Our instrument pod is two thin plastic domes that close on a foam gasket, and their long sides flex between the screws. I need a stiffener for inside the rim. The same piece must suit both domes: 80 a year.

Zero is the pod's centre, at the lip's plane. The dome is formed ASA, 2.6 mm thick. Its inside is an ellipse of about 401 × 217 mm half axes at the lip, closing to about 399 × 213 at 3 mm height. Forming varies by a few tenths.

Four 12 mm posts pass through square to the lip, at x = -238, y = ±154 and x = 140, y = ±183. Around each, a tube 22 mm across ends against your part in the lower dome; in the upper dome it is the leg of an arch, 16 mm along x and 18 mm across, that is bonded to the dome as well. Two more such tubes, at x = -325 and 362 on the centreline, must stay free. Instruments go in and out through the middle. The gasket presses evenly along the lip, and the screws along each side are 378 mm apart. Summer sun heats the pod.

A flat ring, bonded in flush with the lip, turns the thin wall into an angle section that resists bowing between the screws. I rout it from 3 mm ASA sheet, the domes' own material, so both grow alike in the sun and the bond isn't strained.

The outside is an ellipse of 400 × 215 mm half axes, with a 2.5 mm bevel on the upper edge because the dome closes in there. Measured level, that leaves a gap of about 0.7 to 2.3 mm, which a gap-filling adhesive takes up along with the forming tolerance. Square to the sloping wall, the tightest spot is about 0.5 mm. With both half axes 0.5 mm longer, the gap would be only about 0.2 mm at the tightest, and a dome that forms a few tenths small would keep the ring from lying flush.

The opening's half axes are 376 × 180 mm. So the ring is 24 mm wide at the ends and 35 mm along the sides, where the span is long and the posts pass. The two centreline tubes stay clear inside it.

Four 17 mm holes give each post 2.5 mm of play a side and still leave a seat for the 22 mm tubes. The arches' legs get less: a strip 2.5 to 4 mm wide on the inboard side of each hole, and the corners. Holes, outline, bevel and opening are cut in one set-up. How evenly the gasket closes is to be tested.

CAD program (CadQuery, mm):

```python
"""Rim flange. Bonded into each shell with gap-filling methacrylate, flush with the lip: keeps the flanks from bowing off the gasket between the lid screws."""

import math
import cadquery as cq

POD_A = 398
POD_B = 205
BELLY_RISE = 100.5
SHEET_T = 3
RIM_FLANGE_OUT, RIM_FLANGE_IN, RIM_FLANGE_BEVEL, RIM_FLANGE_HOLE = (400, 215), (376, 180), 2.5, 17  # half axes, the outer ones 0.7 clear of the shell at the tightest, measured level; the bevel lies in the shell's flare
LID_SCREW_X = (-238, 140)
LID_SCREW_DROP = 28


def lid_screw(x, side):
    """A lid screw's axis at the seam's height."""
    return x, side * POD_B * math.sqrt(1 - (x / POD_A) ** 2 - (LID_SCREW_DROP / BELLY_RISE) ** 2)


FLANK_POSTS = [lid_screw(x, side) for x in LID_SCREW_X for side in (-1, 1)]

result = (
    cq.Workplane("XY")
    .ellipse(*RIM_FLANGE_OUT)
    .extrude(SHEET_T)
    .faces(">Z")
    .edges()
    .chamfer(RIM_FLANGE_BEVEL)
    .cut(cq.Workplane("XY").ellipse(*RIM_FLANGE_IN).extrude(SHEET_T))
    .cut(cq.Workplane("XY").pushPoints(FLANK_POSTS).circle(RIM_FLANGE_HOLE / 2).extrude(SHEET_T))
)
```
